- End plate of a drive cradle; one closes each end. It holds the bearings of two parallel shafts.
- Datum: drive shaft axis; "out" is away from the rail.
- Drive shaft: 6800 bearing (10 x 19 x 5), up to 750 N. Motor shaft, 30 mm out: 688 bearing (8 x 16 x 5), up to 630 N. At one end the motor shaft's tail stands free in that place.
- Bearings go in from the cradle's side. Their inner rings (12.9 and 10.6 mm outside) must be reachable from the other side for pressing.
- Cradle face: 78 mm wide, from 11.25 to 74.25 mm out. Two 4 mm dowels 32.25 mm out; M4 threads 19.25 and 45.25 mm out; all 31 mm to each side.
- Toward the rail it enters a window 53 mm wide, in a plate that begins 7.75 mm from the axis.
- Room beyond the cradle's face: 8.3 mm.
- 600 a year.

Gear mesh depends on the 30 mm between the two bores, so both are cut in one clamping in one 6061 plate. The worst bearing load gives 750 / (19 x 5) = 8 MPa in the seat, which aluminium carries.

The plate is 8 mm thick, inside the 8.3 mm of room, with countersunk screws so that no head stands proud. Seats are 5 mm deep. Behind them, bores of 16 and 13 mm leave a shoulder for the outer ring and let a sleeve reach the inner one.

At the cradle the plate is 78 mm wide, too wide for the window, so its rail side tapers to a nose. Where it enters the window it is about 29 mm wide.

The dowel holes are reamed to 4.03 mm, which leaves room for small errors in the dowels' spacing. A pocket in the outer end leaves 2.5 mm. The outline is symmetrical, so one piece fits both ends.

CAD program (FreeCAD, mm):

```python
"""Cheek. Stands on z = 0, the face that lies on the cradle. Out is -y, and the drive shaft's axis stands at x = 0, y = -17.75."""

import FreeCAD as App
import Part
from FreeCAD import Vector

Z = Vector(0, 0, 1)
CLEARANCE = {2: 2.4, 2.5: 2.9, 3: 3.4, 4: 4.5, 5: 5.5}
BEARING_PRESS = 0.01
DOWEL_ROOM = 0.03  # the holes that go over a pair of pressed dowels are reamed this much over size
LEAD_IN = 0.4  # chamfer of seats and shaft ends
POCKET_R = 7  # corners of the lightening pockets
RAIL_T = 1.5
RAIL_R = 366  # to the middle of the strip
RAIL_MODULE = 2.5
BASE_R = 371.5
BEARING_W = 5
SPROCKET_TEETH = 18
GEAR_MODULE = 1.25
GEAR_TEETH = 29
PINION_TEETH = 19
CRADLE_X = 39
CRADLE_Y = (-92, -29)
SHAFT_Y = BASE_R - (RAIL_R + RAIL_T / 2 + RAIL_MODULE * SPROCKET_TEETH / 2)
MOTOR_Y = SHAFT_Y - GEAR_MODULE * (GEAR_TEETH + PINION_TEETH) / 2
CHEEK_T, CHEEK_NOSE_R = 8, 13
LIFT_ROD_X = 31
CHEEK_SCREWS = [(x, y) for x in (-LIFT_ROD_X, LIFT_ROD_X) for y in (-37, -63)]
CHEEK_DOWELS = [(x, -50) for x in (-LIFT_ROD_X, LIFT_ROD_X)]
BEARINGS = {"625": (5, 8.5, 16), "688": (8, 10.6, 16), "6800": (10, 12.9, 19)}  # bore, inner ring, outside
SEAT = {name: outside - BEARING_PRESS for name, (_, _, outside) in BEARINGS.items()}


def bore(part, points, way, d, depth, lead=0):
    """Holes from a face into the part, with way pointing out of the face."""
    for p in points:
        part = part.cut(Part.makeCylinder(d / 2, depth, Vector(*p), way * -1))
        if lead:
            part = part.cut(Part.makeCone(d / 2 + lead, d / 2, lead, Vector(*p), way * -1))
    return part


def countersunk(part, points, way, m, depth):
    return bore(part, points, way, CLEARANCE[m], depth, lead=1.12 * m - CLEARANCE[m] / 2)


def round_corners(block, radius):
    """Fillet the upright edges of a block."""
    return block.makeFillet(radius, [e for e in block.Edges if e.BoundBox.ZLength > 1])


def both_sides(half):
    """The points of an outline's right half, and their mirror image."""
    return half + [(-x, y) for x, y in half[::-1]]


half = [(CRADLE_X, CRADLE_Y[0]), (CRADLE_X, CRADLE_Y[1]), (CHEEK_NOSE_R - 5, SHAFT_Y + CHEEK_NOSE_R)]
points = [Vector(x, y, 0) for x, y in both_sides(half)]
plate = Part.Face(Part.makePolygon(points + points[:1]))
cheek = round_corners(plate.extrude(Z * CHEEK_T), 5)

# lightening pocket
pocket = Part.makeBox(
    2 * (CRADLE_X - 5), -70 - (CRADLE_Y[0] + 4), CHEEK_T - 2.5, Vector(-CRADLE_X + 5, CRADLE_Y[0] + 4, 0)
)
cheek = cheek.cut(round_corners(pocket, POCKET_R))

for y, name in ((SHAFT_Y, "6800"), (MOTOR_Y, "688")):
    cheek = bore(cheek, [(0, y, 0)], Z * -1, SEAT[name], BEARING_W, lead=LEAD_IN)
    cheek = bore(cheek, [(0, y, 0)], Z * -1, BEARINGS[name][2] - 3, CHEEK_T)
cheek = countersunk(cheek, [(x, y, CHEEK_T) for x, y in CHEEK_SCREWS], Z, 4, CHEEK_T)
cheek = bore(cheek, [(x, y, 0) for x, y in CHEEK_DOWELS], Z * -1, 4 + DOWEL_ROOM, CHEEK_T, lead=LEAD_IN)

result = cheek
Part.show(result)
```
